- Drives both chains of a board conveyor from one motor, while one chain's rail shifts sideways to suit the board's width.
- Datum: the front beam's inner face; positions run along the shaft toward the motor.
- Two ball bearings 6202 (bore 15, width 11) sit at 0 to 11 and 559 to 570. They must also locate the shaft endways. Each housing has a 1 mm lip, bore 30, on the bearing's inner side and is open on its outer side.
- Two gearboxes have hollow inputs, bore 15.06, 66 long, each with a 5 mm key. One stays centred at 64.5. The other slides between 205.5 and 505.5 and must be driven anywhere on the way.
- A slip clutch, bore 15, starts at 578 and takes a parallel key 5 x 5 x 20. The motor's own shaft enters it from the far side, as far as 607.
- Torque: 15 Nm, where the clutch slips. Speed: 12 rpm.
- Warm air and some flux fume at the machine's exit.
- Yearly need: 120.

The sliding gearbox decides the shape: it needs the same diameter and a keyway over its whole 300 mm of travel. The fixed gearbox and the clutch need the same key, so I run one 5 mm keyway from end to end of a plain 604 mm shaft. It can be milled in one pass.

The shaft is C45, chromed and ground to 15.01 mm. That gives the bearings a light press of 0.01 mm and leaves the gearbox 0.05 mm to slide. The chrome takes the wear of that sliding.

Two circlip grooves, 14.3 mm in diameter, lie just outside the bearings, centred at -0.5 and 570.5 mm. They locate the shaft without shoulders, which the gearboxes could not pass: a push either way presses one bearing against the lip of its housing. With circlips inside the bearings, the same push would drive one bearing toward the open side of its housing, and only the press fits would resist it. The front groove needs some shaft beyond it, so the shaft starts at -4 mm and is 604 mm long. That leaves 1.95 mm of full diameter between the groove and the end's chamfer.

The weakest section is the groove beside the clutch, where the keyway crosses it. The largest circle left there is 11.65 mm: 16 x 15 / (π x 0.01165³) = 48 MPa, low for C45.

At 600 mm the end fills the clutch's key length and stays 7 mm short of the motor's shaft. Both ends have 1 mm chamfers.

CAD program (build123d, mm):

```python
"""Cross shaft."""

from build123d import *

BEAM_YS = (-330, 300)
BEAM_W = 60
BEAM_IN = (BEAM_YS[0] + BEAM_W / 2, BEAM_YS[1] - BEAM_W / 2)
SHAFT_D = 15
KEYWAY = (5, 4.5)
CIRCLIP, CIRCLIP_GROOVE = (19.5, 1), (14.3, 1.1)  # DIN 471 for shaft 15
CROSS_FIT = 0.01  # k6 on the shaft; the bearings' housings are J7
LEAD_IN = 0.5
BOTH, CUT = (-1, 1), Mode.SUBTRACT


def block(x0, x1, y0, y1, z0, z1, mode=Mode.ADD):
    with Locations(((x0 + x1) / 2, (y0 + y1) / 2, (z0 + z1) / 2)):
        Box(abs(x1 - x0), abs(y1 - y0), abs(z1 - z0), mode=mode)


def round_bar(d, length, start=0, lead=2 * LEAD_IN):
    """A round bar along z with both ends chamfered."""
    r, end = d / 2, start + length
    lathe([(0, start), (r - lead, start), (r, start + lead), (r, end - lead), (r - lead, end), (0, end)])


def polygon(points):
    """A sketch through (x, y) or (x, y, corner radius)."""
    corners = [p[:2] for p in points]
    if sum(a[0] * b[1] - a[1] * b[0] for a, b in zip(corners, corners[1:] + corners[:1])) < 0:
        corners.reverse()
    with BuildSketch() as outline:
        Polygon(*corners, align=None)
        for x, y, r in (p for p in points if len(p) == 3):
            fillet(outline.vertices().sort_by_distance((x, y, 0))[0], r)
    return outline.sketch


def lathe(points, spot=Pos(), mode=Mode.ADD):
    """Revolves (radius, z) about the z axis of the spot."""
    revolve(spot * (Plane.XZ * polygon(points)), Axis.Z.located(spot), mode=mode)


def oblong(w, h, x=0, y=0):
    return [(x - w / 2, y - h / 2), (x + w / 2, y - h / 2), (x + w / 2, y + h / 2), (x - w / 2, y + h / 2)]


CROSS_START = -4  # leaves room for the circlip outside the front bearing
CROSS_LENGTH = BEAM_YS[1] - BEAM_IN[0] - CROSS_START
CIRCLIP_ZS = [y - BEAM_IN[0] + side * CIRCLIP[1] / 2 for y, side in zip(BEAM_IN, BOTH)]  # on the bearings' outer sides

with BuildPart() as shaft:
    round_bar(SHAFT_D + CROSS_FIT, CROSS_LENGTH, CROSS_START)
    block(-KEYWAY[0] / 2, KEYWAY[0] / 2, KEYWAY[1], SHAFT_D, CROSS_START, CROSS_START + CROSS_LENGTH, CUT)
    d, width = CIRCLIP_GROOVE
    for z in CIRCLIP_ZS:
        lathe(oblong(2, width, d / 2 + 1, z), mode=CUT)

result = shaft.part
```
